In a snap-through device, a servo horn turns each end of a bowed steel strip. Two of these pieces, back to back, grip the strip over the servo's axis. Datum: the horn's top face, at the axis.
- Strip: 20 mm wide and 0.15 mm thick, standing on edge from 3 to 23 mm above the horn. It has two M2 clearance holes, 10 and 16 mm up.
- Horn: two arms, square to the strip, each with an M2 hole 13 mm from the axis, and spare 1 mm holes at 5, 7 and 9 mm.
- Torque up to 0.25 N m, in both directions.
- The strip bends sharply both ways where it leaves the grip, close to its yield stress, and must not be nicked there.
- 20 a year.

An angle bent from 1 mm sheet gives a foot for the horn and an upright for the strip. 5052-H32 takes the 1 mm inside radius.

The upright is 23 mm high, level with the strip's top edge. The outside of the bend ends 2 mm up, so the strip, which starts at 3 mm, lies wholly above it. The piece is 9 mm wide, and the edges where the strip leaves are tumbled to R0.5, which leaves 8 mm of flat grip.

The foot is 18 mm long, to reach past the horn's hole at 13 mm. There 0.25 N m is shared by two screws 26 mm apart, about 10 N each. Holes are 2.4 mm, because those in foot and upright must line up across a bend. The foot has a second hole nearer the axis.

CAD program (build123d, mm):

```python
"""Angle. The foot's underside, on the horn, is z = 0; the grip face is x = 0, half the strip's thickness off the servo's axis."""

from build123d import *

M2_WIDE = 2.4
HORN_SCREW_R, HORN_SPARE_R = 13, 7
ANGLE_T, ANGLE_R, ANGLE_W, ANGLE_FOOT, ANGLE_H, ANGLE_CORNER = 1, 1, 9, 18, 23, 1.5
CLAMP_PITCH = 6
JAW_EXIT = 0.5  # radius of the edges over which the strip bends
STRIP_W = 20
STRIP_T = 0.15
CLAMP_Z = ANGLE_H - STRIP_W / 2
CLAMP_HOLES = (CLAMP_Z - CLAMP_PITCH / 2, CLAMP_Z + CLAMP_PITCH / 2)
FOOT_HOLES = [r - STRIP_T / 2 for r in (HORN_SPARE_R, HORN_SCREW_R)]

with BuildPart() as angle:
    with BuildSketch(Plane.XZ) as section:
        Polygon((0, 0), (ANGLE_FOOT, 0), (ANGLE_FOOT, ANGLE_T), (ANGLE_T, ANGLE_T), (ANGLE_T, ANGLE_H), (0, ANGLE_H), align=None)
        fillet(section.vertices().sort_by_distance((ANGLE_T, ANGLE_T))[0], ANGLE_R)
        fillet(section.vertices().sort_by_distance((0, 0))[0], ANGLE_R + ANGLE_T)
    extrude(amount=ANGLE_W / 2, both=True)
    tips = angle.edges().filter_by(Axis.Z).group_by(Axis.X)[-1] + angle.edges().filter_by(Axis.X).group_by(Axis.Z)[-1]
    fillet(tips, ANGLE_CORNER)
    fillet(angle.faces().sort_by(Axis.X)[0].edges().filter_by(Axis.Z), JAW_EXIT)
    with Locations(*[(x, 0, ANGLE_T) for x in FOOT_HOLES]):
        Hole(M2_WIDE / 2, ANGLE_T)
    with Locations(*[Pos(ANGLE_T, 0, z) * Rot(0, 90, 0) for z in CLAMP_HOLES]):
        Hole(M2_WIDE / 2, ANGLE_T)

result = angle.part
```
